One end wall of a welded 316 stainless tissue-processing chamber carries its level, pressure and temperature sensors and its air connections; it meets formalin, ethanol, xylene and 60 °C wax at up to 45 kPa either way. From the centre of the chamber's rim, the wall's inner face is 95 mm out; it closes a trough 150 mm wide inside and 155.3 mm outside, whose underside is 167.7 mm down, and meets a flange 9.5 mm down. Three level sensors (M12×1, 15 mm hexagon) sit 98, 46 and 34 mm below the rim, three air connections (G1/8, 14 mm hexagon) above the highest of them, and one M4 temperature probe below the lowest; all threads are 6 mm long, and outside the wall a deck's underside lies 12 mm below the rim. Yearly need: 400.

Seven threads, each 6 mm long, set the thickness: 6.35 mm plate takes them fully without welded bosses. Pressure would allow far less. At 45 kPa over a 150 mm span the plate sees about 0.31 × 0.045 × 150² / 6.35² = 8 MPa, and perhaps three times that beside a hole.

The plate is 316 stainless, like the chamber it is welded to. It is laser-cut to 155.3 × 158.1 mm, then drilled and tapped in a jig.

The air ports lie in a row 25 mm below the rim, 28 mm apart. Their lower edges stay 4 mm above the highest level sensor's centre, and their hexagons clear the deck by nearly 5 mm. The level sensors are staggered sideways, which leaves about 8 mm between neighbouring hexagons. The probe sits in the middle, 140 mm down, where even the lowest fill covers it.

The model, in CadQuery:

```python
"""Sensor wall."""

import cadquery as cq

RETORT_T = 2.66
PORT_T = 6.35
PLATE_T = 9.53
G18 = 9.73
RET_X, RET_Y, RET_DEEP = 95, 75, 165
RET_OUT, RET_UNDER = RET_Y + RETORT_T, -RET_DEEP - RETORT_T
LEVELS = [(-42, -98), (-42, -46), (-19, -34)]  # one basket, two baskets, overfill
AIR_PORTS, RETORT_PROBE = [(4, -25), (32, -25), (60, -25)], (0, -140)  # pressure sensor, relief valve, air line


def holes(points, d):
    return cq.Workplane("YZ", origin=(RET_X, 0, 0)).pushPoints(points).circle(d / 2).extrude(PORT_T)


wall = (
    cq.Workplane("YZ", origin=(RET_X, 0, 0))
    .moveTo(0, (RET_UNDER - PLATE_T) / 2)
    .rect(2 * RET_OUT, -PLATE_T - RET_UNDER)
    .extrude(PORT_T)
    .cut(holes(LEVELS, 12))  # M12 x 1
    .cut(holes(AIR_PORTS, G18))
    .cut(holes([RETORT_PROBE], 4))
)

result = wall
```
